Air in a robot vacuum cleaner's dust bin must pass through the filter and not round it, under 2 kPa of suction. This seal closes the joint between the filter's frame, 76 x 44 mm outside with a rim 3 mm wide, and a flat plastic deck above it with an opening of 70 x 38 mm on the same centre. With the filter in place the gap is 1.4 mm. The owner draws the filter out to clean it and slides it back on rails that rise by 1.5 degrees, so it comes up against the deck at a slant. It lies in a tray with two teeth, 0.7 mm high, under its front; over the last 5 mm they ride up on the rails, then drop into notches. The seal has to let them rise and then hold them down. The seal has to stay on the deck and take fine dust. One goes into each of 50,000 robots a year.

The gap will vary with two mouldings and a paper filter's frame, so the seal has to be soft and thicker than the gap. Foam 2 mm thick is squeezed by 0.6 mm, or 30 percent. That follows uneven faces without making the filter hard to push in. While the tray's teeth ride on the rails, the filter's front edge stands 0.7 mm higher and squeezes the foam by 1.3 mm, or 65 percent. So the foam must be a soft grade that gives that much and springs back.

The ring is 76 x 44 mm outside and 69.8 x 37.8 mm inside. Its 3.1 mm width covers the whole rim, and the opening stays practically clear.

On rails that rise by 1.5 degrees, the filter touches the foam only over its last 0.6/tan 1.5° = 23 mm. Adhesive on the deck side holds the ring against that rubbing, and the filter's side stays bare so that it slides. Suction draws the filter toward the deck and helps the seal.

A flat ring with rounded corners is cut from adhesive-backed sheet with a steel-rule die. The tool is cheap, and there is no joint in the ring to leak.

CAD program (CadQuery, mm):

```python
"""Filter gasket."""

import cadquery as cq

FILTER_SIZE = (76, 44)
FILTER_SEAL = 2


def oblong(size, height, r, more=0):
    return (
        cq.Workplane("XY")
        .rect(size[0] + 2 * more, size[1] + 2 * more)
        .extrude(height)
        .edges("|Z")
        .fillet(r)
    )


result = oblong(FILTER_SIZE, FILTER_SEAL, r=1.5).cut(
    oblong(FILTER_SIZE, FILTER_SEAL, r=1, more=-3.1)
)
```
